A toy drone is switched on by a fingertip on its roof, while the switch sits on a circuit board well below. This piece passes the press on. Heights are from the ground, and everything is on one vertical axis.

- Tactile switch: key top at z 57.0, 2.2 mm across, 1.6 N, travel up to 0.25 mm.
- Roof sleeve: bore 11.4 mm, lower end at z 65.85 with a 0.3 mm chamfer, roof surface at about z 69.
- Free room below the sleeve: 12 mm around the axis, down to the board at z 54.5.
- It must not fall out when the drone is upside down, nor hold the switch pressed at rest.
- It must still be felt above the roof.
- Dry outdoor use; 100,000 a year.

With only 0.25 mm of switch travel, the lengths matter more than the strength. I mould the button in ABS as a thin cap with a central stem.

The cap is 11 mm across, so it has 0.2 mm play all round in the sleeve. Its top at z 69.7 stands about 0.7 mm proud, with a shallow dish for the fingertip and a 0.6 mm rounded edge.

A flange of 13.2 mm overlaps the sleeve's chamfered end by 0.6 mm all round and keeps the button in. Its top lies at z 65.5 when the stem touches the key, which leaves 0.35 mm of free play upward. At nominal sizes the switch is therefore not preloaded. The play also has to absorb the errors of six parts: both shells, the roof panel, the board, the switch and this button. At ±0.1 mm each they come to about 0.25 mm as a root sum of squares, which fits, but to 0.6 mm at worst, which doesn't. So the play must be measured on the first mouldings, and the stem shortened in the mould if it runs out.

The stem ends at z 57.0, 2.4 mm across, and thickens toward the cap by its draft. The cap is hollow around it, with a wall of about 1 mm. The stem is over twice as thick as that wall and cools last, so a slight sink may show in the dish above it.

The model, in FreeCAD:

```python
"""Power button."""

import math
import FreeCAD as App
import Part
from FreeCAD import Vector

WALL = 1
PIN_DRAFT = 0.6  # ribs, bosses and bores
BUTTON_D = 11
BUTTON_TOP = 69.7
BUTTON_SEAT_Z = 65.5
BUTTON_STEM = 2.4
BOARD_Z, BOARD_T = 53.5, 1
SWITCH_H = 2.5
BOARD_TOP = BOARD_Z + BOARD_T


def tan(degrees):
    return math.tan(math.radians(degrees))


def pin(x, y, start, end, d, draft=PIN_DRAFT):
    """A round boss or core pin, d across where it starts."""
    base = Vector(x, y, start)
    direction = Vector(0, 0, 1 if end > start else -1)
    height = abs(end - start)
    if draft:
        return Part.makeCone(d / 2, d / 2 - height * tan(draft), height, base, direction)
    return Part.makeCylinder(d / 2, height, base, direction)


def boss(x, y, root, tip, d):
    """A drafted boss, d across at its tip."""
    return pin(x, y, root, tip, d + 2 * abs(tip - root) * tan(PIN_DRAFT))


button = pin(0, 0, BUTTON_SEAT_Z, BUTTON_TOP, BUTTON_D)
top_edge = [e for e in button.Edges if e.CenterOfMass.z > BUTTON_TOP - 0.01]
button = button.makeFillet(0.6, top_edge)
button = button.fuse(pin(0, 0, BUTTON_SEAT_Z - WALL, BUTTON_SEAT_Z, BUTTON_D + 2.2, 0)).removeSplitter()
button = button.cut(pin(0, 0, BUTTON_SEAT_Z - 2, BUTTON_TOP - WALL - 0.2, BUTTON_D - 2 * WALL + 0.1))
button = button.cut(pin(0, 0, BUTTON_TOP, BUTTON_TOP - 0.25, BUTTON_D - 2.6, 50))
button = button.fuse(boss(0, 0, BUTTON_TOP - WALL, BOARD_TOP + SWITCH_H, BUTTON_STEM)).removeSplitter()

result = button
Part.show(result)
```
